Seal wanted between an upright and the plinth below it, on a food-serving robot. Datum: the upright's inner face, at the middle of its depth. The upright with its cover is 110 mm deep and 14.8 mm thick, and presses down with thin sheet edges. The plinth's flat top reaches 1.4 mm further on the inner face and at both ends. On the outer face it runs on level over the rim of the base, to 1.5 mm beyond the cover.

Two things stand up through the joint. One is a steel plate 6.35 mm thick and 62 mm wide, centred on the depth and starting 1.9 mm out from the datum. The other is a rectangular pipe of 7.9 × 15.9 mm, centred 6 mm out and 42.5 mm to one side. Screws set the upright's height, leaving a gap of 2 mm that can vary by 0.5 either way. The seal must not lift the upright. It meets spills and wiping water. Two a robot, 400 a year.

The gap runs from 1.5 to 2.5 mm, so the seal has to be soft and thicker than the widest gap. Closed-cell foam 3 mm thick is squeezed by a third at the nominal gap, by 17 percent at the widest and by half at the tightest. It stays in touch throughout and yields instead of carrying the upright.

It is laser cut from self-adhesive sheet, so it stays on the plinth while the upright comes down. The outline is 112 × 16.8 mm with 2 mm corners. It shows 1 mm beyond the upright's inner face and ends, and stays 0.4 mm inside the plinth's edge there.

The two openings are only 0.2 mm larger than the plate and the pipe, so the foam closes round them. On the inner side a strip 2.8 mm wide is left beside the plate, and the upright's sheet edge presses on it.

CAD program (build123d, mm):

```python
"""Foot gasket. x = 0 is the robot's middle: the brief's datum lies at x = 187, y = 0, with x outward and y along the depth. z = 0 is the plinth's top."""

from build123d import *

COVER_T = 0.76
STIFF_T = 1.52
BAR_T = 6.35
SEAM, PLAY = 0.2, 0.5  # gap of a welded seam; play round a folded piece, for its tolerance and the coats
TRAY_W = 374
UPRIGHT_D = 110
UPRIGHT_T = 14
PLINTH_STEP = 2
UPRIGHT_X = TRAY_W / 2
WEB_X = UPRIGHT_X + STIFF_T
GASKET_T = 3
MAST_X = WEB_X + 0.4  # room for the coats of trays, uprights and mast plates; the uprights' free ends give 1 mm to 15 N
MAST_W = 62
PIPE = (7.938, 15.875)
PIPE_R = 1.2
RISER_X, RISER_Y = WEB_X + PLAY + PIPE[0] / 2, 42.5


def riser_holes():
    """For the mast plate and the cable pipe, in a plinth's cap and its gasket."""
    with BuildSketch() as holes:
        with Locations((MAST_X + BAR_T / 2, 0)):
            Rectangle(BAR_T + SEAM, MAST_W + SEAM)
        with Locations((RISER_X, RISER_Y)):
            RectangleRounded(PIPE[0] + SEAM, PIPE[1] + SEAM, PIPE_R)
    return holes.sketch


# Seals upright and cover onto the plinth, and takes up 0.5 up or down, so that the screws alone set the tower's height
with BuildPart() as gasket:
    with BuildSketch():
        with Locations((UPRIGHT_X - PLINTH_STEP / 2, 0)):
            RectangleRounded(UPRIGHT_T + COVER_T + PLINTH_STEP, UPRIGHT_D + PLINTH_STEP, 2, align=(Align.MIN, Align.CENTER))
        add(riser_holes(), mode=Mode.SUBTRACT)
    extrude(amount=GASKET_T)

result = gasket.part
```
